- Job: hold up one end of a tray of electrical units inside a vehicle's chassis.
- Datum: the face of an upright 10 mm rib, on the tray's centreline, at the height of the tray's underside.
- The rib's face runs from 105 on the inner side to 133 on the outer side, where a sill closes the bay.
- The tray is 250 wide. Two M6 screws come down through it at ±85 across, 43 out from the rib.
- Load: half of a 24 kg tray, taken as 360 N with floor shocks.
- The bay is open to the floor below, so expect damp.
- Four per vehicle, 160 a year.

This is a shelf welded to the rib by its long edge. The load is small: 360 N at 43 mm bends a 220 × 10 section to about 4 MPa. Thickness is set by the screws instead. Plate of 10 mm gives M6 a full thread without a nut, and it matches the rib for welding.

It is 60 mm deep, leaving 17 mm beyond the screw centres, and 220 long, so it supports nearly the tray's full width. The blank is a plain laser-cut rectangle in S355. Its two holes are drilled and tapped after welding, through the tray's own template, because two bearers that have moved in the weld must still match one tray.

The model, in build123d:

```python
"""Tray bearer. Origin on the rib's face, midway along the underside of the welded edge: 10 below the brief's datum. The tray lies on z = 10; y points away from the rib."""

from build123d import *

PLATE = 10
RIB_Y = 440
BEARER_W, BEARER_L = 60, 220
TRAY_SCREWS = (170, 784)
SIDES = (1, -1)


def grid(dx, dy, x=0, y=0):
    """Two or four points about x, y."""
    return [(x + i * dx / 2, y + j * dy / 2) for i in (SIDES if dx else (0,)) for j in (SIDES if dy else (0,))]


def block(x0, x1, y0, y1, z0, z1, mode=Mode.ADD):
    with Locations(((x0 + x1) / 2, (y0 + y1) / 2, (z0 + z1) / 2)):
        Box(abs(x1 - x0), abs(y1 - y0), abs(z1 - z0), mode=mode)


def holes(d, points=((0, 0),)):
    """Through holes along z."""
    with Locations(*points):
        Hole(d / 2)


with BuildPart() as bearer:
    block(-BEARER_L / 2, BEARER_L / 2, 0, BEARER_W, 0, PLATE)
    holes(6, grid(TRAY_SCREWS[0], 0, y=RIB_Y - PLATE / 2 - TRAY_SCREWS[1] / 2))

result = bearer.part
```
